- A loose hand lever for tightening a small lathe-type chuck. Users push one into the chuck's ring and one into its body, and squeeze them together.
- Holes: 5 mm across and 8 mm deep to the drill's cone, pointing at the chuck's axis. They open at a radius of 28 mm in the ring, with an 8 mm countersink, and of 25 mm in the body, with a 5.8 mm countersink.
- Load: a hand's 170 N across the bar, 70 mm from the axis, which makes 12 N m.
- It must go in and out easily with oil and chips about, and bend back straight after every use.
- Two go with each chuck, so 2,000 a year.

The hole sets the weak point. A 4.9 mm tip slides freely into 5 mm, and the hand's load bends it where it leaves the body's hole: 170 N x 45 mm / 11.6 mm³ = about 660 MPa. Mild steel would stay bent at that stress. The bar is 42CrMo4, turned from rod, hardened to a spring temper and blackened against rust.

The total length is 60 mm. Seated in the ring, the outer end stands about 80 mm from the axis, so a hand can push at 70. The tip is 9 mm long, a little more than the hole's depth, so the bar bottoms before its thicker part meets the mouth.

The rest is 6 mm across, which is stiffer and easier to hold than the tip. A 1 mm ramp joins the two diameters in place of a sharp step. Both ends have 0.5 mm chamfers, which help the tip find the hole and spare the hand.

The model, in FreeCAD:

```python
"""Tommy bar."""

import FreeCAD as App
import Part
from FreeCAD import Vector

LEAD_IN = 0.5
RAMP_L = 1
BAR_D = 6
BAR_L = 60
BAR_TIP_D = 4.9
BAR_TIP_L = 9


def turned(profile):
    """A solid of revolution about z from (radius, z) corners."""
    points = [Vector(r, 0, z) for r, z in profile]
    face = Part.Face(Part.makePolygon(points + points[:1]))
    return face.revolve(Vector(0, 0, 0), Vector(0, 0, 1), 360)


tip, r = BAR_TIP_D / 2, BAR_D / 2

result = turned([(0, 0), (r - LEAD_IN, 0), (r, LEAD_IN), (r, BAR_L - BAR_TIP_L - RAMP_L),
                 (tip, BAR_L - BAR_TIP_L), (tip, BAR_L - LEAD_IN), (tip - LEAD_IN, BAR_L), (0, BAR_L)])
Part.show(result)
```
